We need the 7-inch propeller for two of a quadcopter's four motors, the two that turn anticlockwise seen from above; 4,000 a year.

It must lift about 14 N at 15,700 rpm for no more than 0.2 N m, and survive 21,500 rpm, where it lifts some 26 N. The next propeller's axis is 193 mm away, and the two must never touch.

It sits on a flat seat, 12 mm across with fine radial grooves, round a 5 mm shaft. An M5 nut with an 11.8 mm flange clamps it from above. The shaft's thread starts 5.5 mm above the seat and ends at 15.5 mm, and the nut is 6.8 mm high.

Pilots will clip branches with it. It is a wearing part, so it should cost little.

A cheap, twisted, tough part in thousands is a job for injection moulding, and polycarbonate stands knocks. Three blades reach 178 mm across, which leaves 15 mm to the next disc. From half radius outward the pitch is 4 inches. Thrust and torque are estimates to be tested.

The limit is the blades' pull, about 480 N each at 21,500 rpm. The hub is therefore solid, 14 mm across, and each root meets it with a 2 mm blend. The blade thins from 4.6 mm at the root to 1.4 mm at the tip, and its sections' centres lie near one radial line, so that the pull hardly bends it. I estimate 29 MPa at most, about half of yield.

The trailing edge is 0.9 to 1.1 mm thick over most of the blade so that the mould fills, at some cost in efficiency. The hub is 7 mm high, which puts the whole nut on thread. It is widest at the parting line, and the bore has draft from 5.05 mm.

The part in CadQuery (millimetres):

```python
"""Propeller CCW."""

import math
import cadquery as cq

HUB_D, HUB_H, HUB_BORE, HUB_DRAFT = 14, 7, 5.05, 1
HUB_PARTING, HUB_CROWN_R = 3.8, 40  # the hub is widest where the mould parts; it is solid, as the pull of the blades runs all round it
BLADES, BLADE_CAMBER, ROOT_FLARE, ROOT_BLEND = 3, 0.04, 3, 2
BLADE_LAND = 0.9
BLADE = [  # radius, leading edge, chord in plan, height of the leading edge, drop to the trailing edge, thickness, land; from half radius the pitch is 4 inches
    (1, 4.7, 9.5, 4, 0.5, 4.6, 2.4), (6.5, 4.7, 9.5, 4.1, 0.8, 4.6, 2.4), (8.5, 4.7, 9.5, 4.7, 2.1, 4.4, 2), (12, 5.2, 10.6, 5.8, 4.3, 3.9, 1.3), (17, 6.7, 13, 6.8, 6.3, 3.2, 1.1),
    (24, 8.2, 16, 7.2, 7.3, 2.6, 1.1), (34, 9.2, 17.6, 7.2, 7.2, 2, 1), (47, 9.3, 16.9, 6.6, 5.8, 1.6, 1), (60, 8.7, 15, 5.8, 4.1, 1.5, 1),
    (73, 7, 12.4, 5.1, 2.8, 1.5, BLADE_LAND), (83, 5.2, 9.8, 4.5, 1.9, 1.5, BLADE_LAND), (88.8, 2.4, 6, 3.9, 1.1, 1.4, BLADE_LAND)]


def blade_point(row, s, side, hand):
    """A point of a blade's section, s of the chord behind its leading edge: on the back (side 1), the camber line (0) or the face (-1)."""
    r, lead, chord, high, drop, thick, land = row
    depth = (thick - 0.85 * land) * 2.6 * math.sqrt(s) * (1 - s) + land * s ** 0.15
    across = lead - s * chord
    along = math.sqrt(r * r - across * across) if abs(r - HUB_D / 2) < ROOT_FLARE else r  # the flare's sections are wrapped round the hub
    return cq.Vector(along, hand * across, high - s * drop + 4 * s * (1 - s) * BLADE_CAMBER * chord + side * depth / 2)


def blade_section(row, hand):
    """An aerofoil: one curve from the trailing edge round the nose and back."""
    stations = [k / 5 for k in range(-5, 6)]
    points = [blade_point(row, u * u, math.copysign(1, u), hand) for u in stations]
    return cq.Wire.assembleEdges([cq.Edge.makeSpline(points, parameters=stations), cq.Edge.makeLine(points[-1], points[0])])


hand = 1

taper = math.tan(math.radians(HUB_DRAFT))
reach = HUB_PARTING + ROOT_BLEND  # the hub is drawn this far each way from its parting, blended, and then faced to height
rim = HUB_D / 2 - HUB_CROWN_R + math.sqrt(HUB_CROWN_R ** 2 - reach ** 2)
low, high = HUB_PARTING - reach, HUB_PARTING + reach
third = (
    cq.Workplane("XZ")
    .moveTo(rim, low)
    .threePointArc((HUB_D / 2, HUB_PARTING), (rim, high))
    .lineTo(0, high)
    .lineTo(0, low)
    .close()
    .revolve(360 / BLADES, (0, 0, 0), (0, 1, 0))
    .rotate((0, 0, 0), (0, 0, 1), -180 / BLADES)
    .union(cq.Workplane(obj=cq.Solid.makeLoft([blade_section(row, hand) for row in BLADE])))
)
crown = third.faces().filter(lambda f: f.geomType() == "REVOLUTION").val()
third = third.newObject(crown.innerWires()[0].Edges()).fillet(ROOT_BLEND)

thirds = [third.val().rotate(cq.Vector(0, 0, 0), cq.Vector(0, 0, 1), k * 360 / BLADES) for k in range(BLADES)]
prop = cq.Workplane(obj=thirds[0].fuse(*thirds[1:]).clean())
prop = (
    prop
    .cut(cq.Workplane("XY", origin=(0, 0, HUB_H)).circle(HUB_D / 2 + ROOT_BLEND).extrude(HUB_H))
    .cut(cq.Workplane("XY").circle(HUB_D / 2 + ROOT_BLEND).extrude(-HUB_H))
    .cut(cq.Workplane(obj=cq.Solid.makeCone(HUB_BORE / 2, HUB_BORE / 2 + HUB_H * taper / 2, HUB_H)))
)

result = prop
```
